Inside a hollow robot joint, ten magnets turn with the motor shaft. This part carries them and closes their magnetic circuit.

All positions are along the shaft, from the rear face of its rear bearing.

- Shaft: 59.96 across. A key 4 wide stands 1.5 proud of it, from 18 mm on.
- The bearing's inner ring ends at 0 and is 65.4 across; this part must back it. The shield round it lies 0.6 deeper, and the fixed outer ring starts at 72.6 across.
- Magnets: from 8 to 28, inner radius 49, thickness 4.5, bonded on. They need a stop at the bearing end.
- The brake's hub starts at 35. The brake's opening behind it is 79 across.
- Torque: up to 12 N m, reversing. Speed: 2,620 rpm.
- The part is bonded to the shaft as well as keyed.

Each arm has two, so 400 a year.

The magnets need iron behind them, so this is a solid steel ring, turned from C45 tube. Between the 60 mm bore and the magnets' seat lie 19 mm of steel.

The seat is 97.96 mm across, which leaves 0.02 mm all round for adhesive. A rim 2 mm high and 2 mm wide stops the magnets at the bearing end. The other end has a 1 mm chamfer, so they slide on from there.

A nose 67 mm across reaches forward to the bearing. It covers the whole inner ring, clears the recessed shield, and stays well inside the outer ring. At the back a hub 74 mm across runs on to the brake's hub. The part is 35 mm long and fills the space between the two.

The keyway runs through the full length, so it can be broached in one pass. The key carries 12 / 0.030 = 400 N over about 15 × 1.5 mm, or 18 MPa. Phosphating protects the steel.

The model, in build123d:

```python
"""Large yoke. The rear face of the rear bearing, from which the brief measures, is z = -9; the brief's positions run from there toward -z."""

import math
from types import SimpleNamespace as Sizes
from build123d import *

HEAD = {2.5: 4.5, 3: 5.5, 4: 7, 5: 8.5, 6: 10, 8: 13}  # ISO 4762
LEAD_IN = 0.5
PLAY = 0.02
WAVE_DROP = 8.5
PRELOAD_ROOM = 1.5
SEAL_FLOOR = 1
TAIL_STEP = 2.5
RETAINER_W = 5.5
RETAINER_NIP = 0.2
RETAINER_BOLTS = 6
CAP_HEIGHT = 10
ENCODER_OUTLET = (19, 7)
DISC_GAP = 6
HUB_WALL = 4.5
ENCODER_PLUG = (8, -11.5)
SOCKET_WALL = 1.5
EARTH_RUN = 20  # from an actuator's earth screw to the motor's lead


def connector(pitch):
    """An in-line connector of 2 x 3 poles: the socket's section and half length; the plug's nose is as long as its grip."""
    return Sizes(pitch=pitch, w=3 * pitch + 2 * SOCKET_WALL, h=2 * pitch + 2 * SOCKET_WALL, half=3 * pitch, nose=2.5 * pitch)


def actuator(name, **sizes):
    a = Sizes(name=name, **sizes)
    a.stack_top = -a.wall - 1 - a.winding
    a.frame_end = a.stack_top - a.stack - a.winding - 1
    a.core = a.frame_end - a.brake  # the back of the brake
    a.rear = a.core - CAP_HEIGHT
    a.lip = -a.wall  # the rear bearing's back
    a.spring_z = a.lip + a.bearing_w
    a.seal_z = a.spring_z + PRELOAD_ROOM + SEAL_FLOOR
    a.front_z = a.seal_z + a.seal_w + 2  # the front bearing's back
    a.clip_z = a.front_z + a.bearing_w
    a.hub_r, a.hub_end = a.bearing_r + RETAINER_W, a.clip_z - RETAINER_NIP
    a.retainer_bolts = [polar(a.bearing_r + RETAINER_W / 2, 360 * (k + 0.5) / RETAINER_BOLTS) for k in range(RETAINER_BOLTS)]
    a.shaft_end = a.length - WAVE_DROP
    a.brake_hub = a.frame_end - a.brake / 2
    a.disc_hub = a.brake_hub - 0.5
    a.brake_bolt_r = (a.stator_r + a.body_r) / 2
    a.lining_r = a.lead_r - a.lead_slot / 2 - 2
    a.magnet_r = a.gap_r - a.gap
    a.yoke_r = a.magnet_r - a.magnet
    a.tail_r = a.shaft_r - TAIL_STEP
    a.disc_r = a.shaft_r + 9.5
    a.duct_r = a.bore_r - 1
    a.lid_r = a.eye_r + 3.5
    a.lead_at, a.outlet_at = polar(a.lead_r, a.lead_turn), (ENCODER_OUTLET[0], -a.disc_r - ENCODER_PLUG[0])
    a.earth_at = polar(a.lead_r, a.lead_turn - math.degrees(EARTH_RUN / a.lead_r))
    a.keyway_r = a.tail_r + a.key - a.key_depth + 0.2  # the floor of a hub's keyway
    a.set_screw_z = a.core - DISC_GAP / 2
    a.key_z = a.brake_hub + 1 + a.key_length / 2
    a.spot_r = a.out_bolt_r + HEAD[a.out_bolt] / 2 + 2  # the machined ring under the output screws
    return a


def polar(radius, angle):
    return radius * math.cos(math.radians(angle)), radius * math.sin(math.radians(angle))


LARGE = actuator(  # axes 1 and 2, on a size 45 strain wave gear
    "Large", frame="cast iron", gear=45, ratio=120, rated=523, peak=1070, moment=797, motor_nm=7, brake_nm=10,
    gear_r=95, ring=40, length=54, bolt_r=90, bolt=6, bolt_length=65, flex_r=57, spigot_r=79,
    out_r=77.5, out_bolt_r=70, out_bolt=8, out_bolt_length=25, floor=11, eye_r=56, dowel=6, dowel_length=20,
    body_r=84, flange=12, wall=9, seat=22,
    bore_r=26, shaft_r=32.5, bearing=6813, bearing_r=42.5, bearing_w=10, seal_r=40, seal_w=8, rear_bearing=6812, rear_r=39, collar_r=37, wave_bolt_r=33,
    spring=(0.7, 4.2, 4), preload=150, duct_seal_r=29, end_r=28, shim_r=35, lead=6, copper=1, lead_slot=8, lead_turn=70,
    stator_r=75, gap_r=54, gap=0.5, magnet=4.5, stack=20, winding=7, key=4, key_depth=2.5, key_length=28,
    brake=22, brake_bolt_length=25, lead_r=68, connector=connector(4.2), amps=13, bundle=11, bush_r=16, saddle_r=16, saddle_at=69,
    grams=Sizes(housing=2700, output=1900, wave=850, stack=1150, windings=800, magnets=220, core=1700, coil=330, armature=310, lining=130, hub=100))


def profile(points, axis=Axis.Z):
    """The half section of a round body, from (radius, height) points."""
    return Face(Wire.make_polygon([(0, r, h) if axis == Axis.Z else (0, h, r) for r, h in points]))


a = LARGE

c, seat, front, nose = LEAD_IN, a.yoke_r - PLAY, a.stack_top + 2, a.shaft_r + 1
with BuildPart() as yoke:
    revolve(profile([
        (a.tail_r + c, a.lip), (nose, a.lip), (nose, front), (a.yoke_r + 2, front), (a.yoke_r + 2, a.stack_top), (seat, a.stack_top),
        (seat, a.stack_top - a.stack), (seat - 1, a.stack_top - a.stack - 1), (a.shaft_r + HUB_WALL, a.stack_top - a.stack - 1), (a.shaft_r + HUB_WALL, a.frame_end + 1),
        (a.tail_r + c, a.frame_end + 1), (a.tail_r, a.frame_end + 1 + c), (a.tail_r, a.lip - c)]), Axis.Z)
    with Locations((a.tail_r, 0, 0)):
        Box(2 * (a.keyway_r - a.tail_r), a.key + 2 * PLAY, -2 * a.frame_end, mode=Mode.SUBTRACT)

result = yoke.part
```
